- Six of these stand near the rim of a mobile robot, and each carries a rubber foot that catches the robot if it tips.
- Above: the underside of a 6 mm chassis plate, through which an M6 x 16 screw comes down.
- Below: the top of a 2 mm undertray, 90.2 mm lower. The foot's M6 stud, 12 mm long, comes up through it on the same axis.
- Beside it: a castor strut with a 46 mm flange, its axis 40 mm away or more. On the outer side the undertray's rim stands 26 mm above the sheet, its inner face 7 mm from the leg's axis.
- Load: up to 690 N, if robot and leaning patient come down on one foot.
- Number: 180 a year. Floors are mopped, so expect damp.

This is a strut with a thread at each end, so I turn it from 12 mm aluminium bar, faced to 90.2 mm. The length matters most: it sets the undertray's distance from the chassis.

Both the screw and the stud reach 10 mm into the leg. The threads are 15 mm deep, so neither bottoms before it clamps. Round an M6 thread the 12 mm bar keeps 85 mm² of metal, and 690 N stresses that by 8 MPa. Buckling is far off as well: even with a free lower end it would take some 21 kN. A thicker leg would gain nothing and soon touch the undertray's rim, which this one clears by 1 mm; it stays 11 mm clear of the strut's flange.

The ends have 0.5 mm chamfers. Bare aluminium stands the damp without a coating.

The model, in CadQuery:

```python
"""Anti-tip leg."""

import cadquery as cq

PITCH = {3: 0.5, 4: 0.7, 5: 0.8, 6: 1, 8: 1.25}  # ISO 261, coarse
LEAD_IN = 0.5
BALL_D = 100
TOP_UNIT = dict(ball=45, cup=62, up=34.5, out=19, rim=96, t=2.8, lip=3.7, pcd=80)  # ball transfer on the ball's pole
TOP_UNIT_Z = BALL_D + TOP_UNIT["out"]
RETAINER_Z = 20
CHASSIS_TOP = TOP_UNIT_Z - TOP_UNIT["t"]
CHASSIS_T = 6
CHASSIS_Z = CHASSIS_TOP - CHASSIS_T
LEG_D, LEG_L = 12, CHASSIS_Z - RETAINER_Z


def tapped(body, end, m, depth):
    """Blind threads, drilled three pitches deeper."""
    return (
        body.faces(end)
        .workplane(origin=(0, 0, 0))
        .hole(m, depth)
        .faces(end)
        .workplane(origin=(0, 0, 0))
        .hole(m - PITCH[m], depth + 3 * PITCH[m])
    )


POST_THREAD = 15
d = LEG_D
length = LEG_L
m = 6
depth = POST_THREAD

bar = cq.Workplane("XY").circle(d / 2).extrude(length).edges("%CIRCLE").chamfer(LEAD_IN)
for end in (">Z", "<Z"):
    bar = tapped(bar, end, m, depth)

result = bar
```
